Two copper charging shoes at a robot's tail need an insulating carrier under a steel tray. From the tray's underside, at the middle between the shoes, the soles' upper faces lie 53 mm down. The shoes are 40 mm wide, centred 34 mm left and right, and bend round the carrier's lower front edge with an inside radius of 3 mm. Their soles run level under the carrier, and turn up at 45° 28 mm behind its front face. Each is held from the front by two M4 screws, 12 mm either side of its centre and 31 mm down. A nut of 7.9 mm diameter stands 2 mm out of its back, 17 mm down, with a screw end behind it. The tray has two M4 threads, 8 mm left and right of the middle and 14 mm behind the carrier's front face. Cables pass 71 mm to each side. A dock presses each shoe up with 20 N and feeds 10 A at 28.8 V. Yearly need: 800.

A poor contact at 10 A gets hot, so the carrier must not soften. Phenolic laminate is a thermoset, insulates, and takes a thread. At 800 a year a block milled from plate needs no mould.

The block is 28 × 124 × 53 mm. The height comes from the dock, and the width supports both shoes while leaving 9 mm to the cables. The shoes' inner edges stay 28 mm apart.

Its lower edges have 3 mm chamfers, so that the shoes' bends don't ride on a corner. The M4 threads for the shoes are cut 12 mm deep, because laminate threads are weaker than metal ones. Pockets of 9 mm, 5 mm deep, leave the terminal nuts free, so the terminals clamp metal only. The two fixing holes are counterbored 41 mm from below: 12 mm remain under the heads, and short screws reach the tray.

CAD program (FreeCAD, mm):

```python
"""Contact block. It hangs under the tray from z = 0, where the dock's tongue reaches it."""

import FreeCAD as App
import Part
from FreeCAD import Vector

SIDES = (-1, 1)  # left, right
BLIND_THREADS = {4: (3.3, 12, 16), 6: (5, 16, 21), 8: (6.8, 20, 26)}  # tap drill, depth of the thread and of the hole
THREAD_SINK = 0.4
CLEARANCE = {3: 3.4, 4: 4.5, 5: 5.5, 6: 6.6, 8: 9}
TRAY_Z = 146
CONTACT_X, CONTACT_Y, CONTACT_BLOCK = 14, 34, (28, 124, 53)
CONTACT_T = 3
CONTACT_SCREW_UP = 22
CONTACT_PITCH = 24
TERMINAL_UP = 36
TERMINAL_POCKET = (9, 5)

INWARD = Vector(1, 0, 0)  # from the front face into the block


def drill(z, spots, d, depth):
    """Cylinders from the level z, upward or, with a negative depth, downward."""
    return [Part.makeCylinder(d / 2, abs(depth), Vector(x, y, z), Vector(0, 0, depth)) for x, y in spots]


CONTACT_BLOCK_SCREWS = [(CONTACT_X, s * 8) for s in SIDES]


def tapped_hole(d, mouth):
    """A blind thread inward from its mouth, with its countersink and the drill's point."""
    core, thread, depth = BLIND_THREADS[d]
    sink = Part.makeCone(d / 2 + THREAD_SINK, d / 2, THREAD_SINK, mouth, INWARD)
    return sink.multiFuse([
        Part.makeCylinder(d / 2, thread - THREAD_SINK, mouth + INWARD * THREAD_SINK, INWARD),
        Part.makeCylinder(core / 2, depth - thread, mouth + INWARD * thread, INWARD),
        Part.makeCone(core / 2, 0, 0.3 * core, mouth + INWARD * depth, INWARD),
    ])


CONTACT_Z = TRAY_Z - CONTACT_BLOCK[2]
CONTACT_SCREWS = [(s * CONTACT_Y + u * CONTACT_PITCH / 2, CONTACT_Z + CONTACT_SCREW_UP) for s in SIDES for u in SIDES]
TERMINAL_SCREWS = [(s * CONTACT_Y, CONTACT_Z + TERMINAL_UP) for s in SIDES]
CONTACT_BLOCK_HOLES, CONTACT_BLOCK_SINK, CONTACT_BLOCK_EDGE = [(x - CONTACT_X, y) for x, y in CONTACT_BLOCK_SCREWS], (8, 41), CONTACT_T

length, width, height = CONTACT_BLOCK
part = Part.makeBox(length, width, height, Vector(-length / 2, -width / 2, -height))
bottom_edges = [e for e in part.Edges if abs(e.CenterOfMass.z + height) < 0.01]
part = part.makeChamfer(CONTACT_BLOCK_EDGE, bottom_edges)  # room for the shoes' bends

for hole in drill(0, CONTACT_BLOCK_HOLES, CLEARANCE[4], -height):
    part = part.cut(hole)
for hole in drill(-height, CONTACT_BLOCK_HOLES, *CONTACT_BLOCK_SINK):
    part = part.cut(hole)

for y, z in CONTACT_SCREWS:
    part = part.cut(tapped_hole(4, Vector(-length / 2, y, z - TRAY_Z)))

r, depth = TERMINAL_POCKET[0] / 2, TERMINAL_POCKET[1]
for y, z in TERMINAL_SCREWS:
    mouth = Vector(-length / 2, y, z - TRAY_Z)
    pocket = Part.makeCylinder(r, depth, mouth, INWARD)
    point = Part.makeCone(r, 0, 0.6 * r, mouth + INWARD * depth, INWARD)
    part = part.cut(pocket.fuse(point))

result = part.removeSplitter()
Part.show(result)
```
